In a pool cleaner the pump motor hangs inside a sealed plastic box, and its shaft comes out into the water through this cap.

Datum: the motor's front face, on the shaft axis; up is toward the water.
- Motor: 52 across, 0.66 kg, with a pilot 19 across and 5 high. Four M4 holes lie on a 38 circle at 45° to the axes. Shaft 8 mm, 0.2 N m, 3,000 rpm.
- Shaft seal: 8 × 19 × 7, pressed in, concentric with the shaft.
- Box: a dome of radius 29.8, its top level with the datum and an O-ring 53 × 1.5 in it. Four 2.9 mm screws stand at radius 32.6, in line with the motor's.
- Impeller: starts 25 up.
- Heat: the motor loses 28 W, and this is its main way out, into flowing water.
- Depth 3 m, chlorinated.

30,000 a year are needed.

Heat settles the material. The motor's face touches the flange over some 1,600 mm²; through 1.5 mm of thickness, 28 W needs about 2 K there in stainless steel but some 120 K in PP. With a water film of about 1,000 W/m²K over some 2,900 mm², the cap should run some 10 K above the pool, an estimate to be tested. Grade 316 suits the chlorine.

The motor's face lies flat against a 1.5 mm flange that covers the dome and its O-ring. Four ears take the box's screws. The M4 screws come from the water side, so their heads need sealing washers.

Above the flange stands a cup, whose top lies 13.5 mm above the motor's face. One bore of 19 mm takes the motor's pilot and, beyond it, the seal, so the seal is centred on the shaft without a second fit. A 12 mm hole lets the shaft through, and the cup ends 11.5 mm under the impeller.

Turned from bar, nine tenths of the steel would become chips. Metal injection moulding gives the cup, ears and holes at once, and even walls of 1.5 mm suit it. Sintering holds a 19 mm bore only to about ±0.1 mm, too loosely for pilot and seal, so the bore is moulded 0.3 mm small and then turned out to 19 H8. As drawn it misses that: it runs from 19.1 mm near the motor's face to 18.96 mm round the seal, and must become one straight bore of 19 H8 behind its lead-in. Passivating follows.

CAD program (CadQuery, mm):

```python
"""Pump cap."""

import math
import cadquery as cq

DRAFT = 1.0
SMALL_CLEAR = 3.3
CAP_ANGLES = (45, 135, 225, 315)
PUMP_SEAL = 19
SEAL_W = 7
PUMP_PCD = 38
PUMP_PILOT_H = 5
DOME_R, PUMP_CAP_T, PUMP_CAP_R, PUMP_EAR, SHAFT_HOLE = 29.8, 1.5, 32.6, 4, 12
PUMP_CUP_H = PUMP_PILOT_H + SEAL_W


def lean(height, angle=DRAFT):
    return abs(height) * math.tan(math.radians(angle))


def polar(r, angle):
    return r * math.cos(math.radians(angle)), r * math.sin(math.radians(angle))


def turned(points):
    """Points (r, z) revolved about z."""
    return cq.Workplane("XZ").polyline(points).close().revolve(360, (0, 0), (0, 1))


PUMP_SCREWS = [polar(PUMP_PCD / 2, a) for a in CAP_ANGLES]
PUMP_EARS = [polar(PUMP_CAP_R, a) for a in CAP_ANGLES]

t, r, deep = PUMP_CAP_T, PUMP_SEAL / 2, PUMP_CUP_H

# flange, with one long slot for each pair of opposite ears
cap = cq.Workplane("XY").circle(DOME_R + 0.7).extrude(t)
for angle in CAP_ANGLES[:2]:
    cap = cap.union(cq.Workplane("XY").slot2D(2 * (PUMP_CAP_R + PUMP_EAR), 2 * PUMP_EAR, angle).extrude(t))
cap = cap.edges("|Z").filter(lambda e: math.hypot(e.Center().x, e.Center().y) < PUMP_CAP_R).fillet(2)

# drafted cup
cap = cap.union(turned([(0, t), (r + t + lean(deep), t), (r + t, deep + t), (0, deep + t)]))
cap = cap.edges("%CIRCLE").filter(lambda e: r < e.radius() < r + 2 * t).fillet(1)

# one bore takes the motor's pilot and the seal
cap = cap.cut(turned([(0, 0), (r + 0.4, 0), (r + 0.05, 0.5), (r, PUMP_PILOT_H), (r - 0.02, PUMP_PILOT_H + 0.5), (r - 0.02, deep), (0, deep)]))

for points, d in (([(0, 0)], SHAFT_HOLE), (PUMP_SCREWS, 4.2), (PUMP_EARS, SMALL_CLEAR)):
    cap = cap.cut(cq.Workplane("XY").pushPoints(points).circle(d / 2).extrude(deep + t))

result = cap
```
